This wheel turns round a fixed hood that covers a servo's motor pinion, and carries the next pinion above it. Take the top of the hood's bush as z = 0; all in mm.

The hood is 6 across up to z=-0.3, its bush flange 5 across up to z=0. The carried pinion has a stub of ground-down teeth, 3.62 across, from z=0 to a shoulder at z=1.4. It must receive 0.32 N m at stall.

The driver stands 9.6 away: 12 teeth, module 0.3, shift +0.85, z=-3.4 to -1.7. On its axis also turn a 17 mm wheel, top at z=-3.4; a 9.95 pinion, from z=-1.7 up; and a 16.2 wheel, from z=1.6 up. The case wall is 9.0 from our axis. Two screw heads, 3.2 across, stand 5 from our axis on opposite sides, with their tops at z=-3.3. Speed reaches 895 rpm, greased. 4,000 a year.

Driver and stub lie at different heights with the hood between them, so the wheel is a bell: a toothed rim low down, a sleeve round the hood and a web on top.

The axes are 9.6 mm apart, which gives 64 teeth in all and leaves 52 here, with shift -0.85 and a 15.7 mm tip circle. The rim is 1.2 mm thick. It runs 0.3 mm above the wheel below, 0.2 mm above the screw heads and 0.2 mm under the 9.95 mm pinion.

The sleeve is 8.6 mm outside, 0.32 mm clear of that pinion, and 6.9 mm inside, 0.45 mm clear of the hood. Its wall is 0.85 mm. The web is 1.4 mm thick, the stub's full length, and its 3.6 mm bore is ground for a 0.02 mm press.

It is turned from both ends in 16MnCr5, hobbed and case-hardened. The sleeve is far smaller than the 14.3 mm root circle, so the hob passes over it.

CAD program (FreeCAD, mm):

```python
"""Second wheel. A bell: its rim hangs round the hood, its web carries the pinion.

The part's z = 0 is the rim's underside, 3.1 below the top of the hood's bush.
Names in Z_ are heights above the servo's underside; the top of the hood's bush is at 18.9 there.
"""

import math
import FreeCAD as App
import Part
from FreeCAD import Vector


class Gear:
    def __init__(self, module, teeth, shift, tip_d):
        self.module, self.teeth, self.shift, self.tip_d = module, teeth, shift, tip_d


EDGE = 0.1
FINE = 0.3
PRESSURE_ANGLE, BACKLASH = 20, 0.015  # the backlash comes off each gear of a mesh, and leaves room for the quench
WHEEL_2 = Gear(FINE, 52, -0.85, 15.7)
WHEEL_2_BORE = 3.6
Z_BUSH = 23.6
END_FLOAT = 0.1
Z_HOOD_ROOF = (17, 18.6)
BUSH_FLANGE_T = 0.3
Z_PINION_2, Z_WHEEL_2 = (Z_HOOD_ROOF[1] + BUSH_FLANGE_T, Z_BUSH - END_FLOAT), (15.8, 17)
BELL_D, BELL_BORE, Z_BELL_WEB = 8.6, 6.9, (Z_PINION_2[0], 20.3)
ORIGIN, UP = Vector(0, 0, 0), Vector(0, 0, 1)


def polar(radius, degrees):
    return Vector(radius * math.cos(math.radians(degrees)), radius * math.sin(math.radians(degrees)), 0)


def height(span):
    return span[1] - span[0]


def turned(points):
    """Round piece, from the (radius, z) corners of its half section."""
    corners = [Vector(r, 0, z) for r, z in points]
    section = Part.Face(Part.makePolygon(corners + corners[:1]))
    return section.revolve(ORIGIN, UP, 360)


def tooth_gaps(gear, width, backlash=BACKLASH):
    """The spaces between involute teeth, with round roots. One tooth points along +x."""
    angle, pitch_r = math.radians(PRESSURE_ANGLE), gear.module * gear.teeth / 2
    base_r, root_r = pitch_r * math.cos(angle), pitch_r - gear.module * (1.25 - gear.shift)
    form_r = math.hypot(base_r, max(0, pitch_r * math.sin(angle) - gear.module * (1 - gear.shift) / math.sin(angle)))
    outer_r = gear.tip_d / 2 + 0.01
    thickness = gear.module * (math.pi / 2 + 2 * gear.shift * math.tan(angle)) - backlash

    def flank(radius, side):
        roll = math.acos(base_r / radius)
        half_tooth = thickness / (2 * pitch_r) + math.tan(angle) - angle - math.tan(roll) + roll
        return polar(radius, side * (180 / gear.teeth - math.degrees(half_tooth)))

    middle_r = form_r + 0.4 * (outer_r - form_r)
    arcs = [
        Part.Arc(flank(form_r, -1), flank(middle_r, -1), flank(outer_r, -1)),
        Part.Arc(flank(outer_r, -1), Vector(outer_r, 0, 0), flank(outer_r, 1)),
        Part.Arc(flank(outer_r, 1), flank(middle_r, 1), flank(form_r, 1)),
        Part.Arc(flank(form_r, 1), Vector(root_r, 0, 0), flank(form_r, -1)),
    ]
    gap = Part.Face(Part.Wire([arc.toShape() for arc in arcs])).extrude(UP * width)
    return [gap.rotated(ORIGIN, UP, (180 + 360 * i) / gear.teeth) for i in range(gear.teeth)]


def barrel(diameter, length, edge=EDGE):
    """Outside of a plain round with both edges broken, upward from z = 0."""
    return [(diameter / 2 - edge, 0), (diameter / 2, edge), (diameter / 2, length - edge), (diameter / 2 - edge, length)]


def bore(diameter, length, lower=0, upper=0):
    """Inside of a ring, downward from its top, with a chamfer at either mouth."""
    r = diameter / 2
    return [*([(r + upper, length)] if upper else []), (r, length - upper), (r, lower), *([(r + lower, 0)] if lower else [])]


def toothed(gear, section, width):
    """A turned blank with teeth from z = 0 up."""
    # half a tooth pitch of turn puts the blank's seam in a gap, so that every tooth tip is whole
    blank = turned(section).rotated(ORIGIN, UP, 180 / gear.teeth)
    return blank.cut(tooth_gaps(gear, width))


width, hollow, length = height(Z_WHEEL_2), Z_BELL_WEB[0] - Z_WHEEL_2[0], Z_BELL_WEB[1] - Z_WHEEL_2[0]
outside = [*barrel(WHEEL_2.tip_d, width), (BELL_D / 2, width), *barrel(BELL_D, length)[2:]]
inside = [*bore(WHEEL_2_BORE, length, upper=EDGE)[:2], (WHEEL_2_BORE / 2, hollow), *bore(BELL_BORE, hollow)]

result = toothed(WHEEL_2, [*outside, *inside], width)
Part.show(result)
```
